- Carries the push from a sliding rod into a slotted stainless steel lever, rolling along the slot as the lever swings 90°.
- It turns on a stainless pin of 5.02 mm diameter. Datum: the rod's face, from which the pin stands up. The pin's head begins 8.3 mm above it.
- The lever's slot is 8.1 mm wide. The lever occupies 1.8 to 7.8 mm above the datum, and rises by 0.25 mm during the swing.
- Highest side load 311 N, when the mechanism jams.
- Slow movement in a closed box in a clean room, with a trace of grease at most.
- Quantity: 800 a year.

Pin and lever are both stainless, and a stainless roller between them could gall with so little grease. Phosphor bronze runs well against both, and takes the load: 311 / (5 × 7.5) = 8.3 MPa on the pin.

The outside is 8 mm, 0.1 mm less than the slot, so the roller touches one wall at a time and can roll. The 5.1 mm bore leaves 0.08 mm on the pin and a wall of 1.45 mm.

Its length of 7.5 mm leaves 0.8 mm of float below the pin's head. The roller can then follow the lever's 0.25 mm rise instead of scraping along the slot, and still covers most of the lever's 6 mm thickness wherever it sits. Chamfers of 0.3 mm on the outer edges keep it from digging into the slot walls.

Bore and outside are turned and reamed in one chucking, so that they run true.

CAD program (FreeCAD, mm):

```python
"""Key roller. It runs in the lever's slot, and floats on its pin as the lever rises. z = 0 is its end toward the rod, 0 to 0.8 mm above the rod's face."""

import FreeCAD as App
import Part
from FreeCAD import Vector

LEVER_PIN = 5
ROLLER_D = 8
ROLLER_L = 7.5

roller = Part.makeCylinder(ROLLER_D / 2, ROLLER_L)
rims = [e for e in roller.Edges if isinstance(e.Curve, Part.Circle)]
roller = roller.makeChamfer(0.3, rims)
roller = roller.cut(Part.makeCylinder((LEVER_PIN + 0.1) / 2, ROLLER_L))

result = roller
Part.show(result)
```
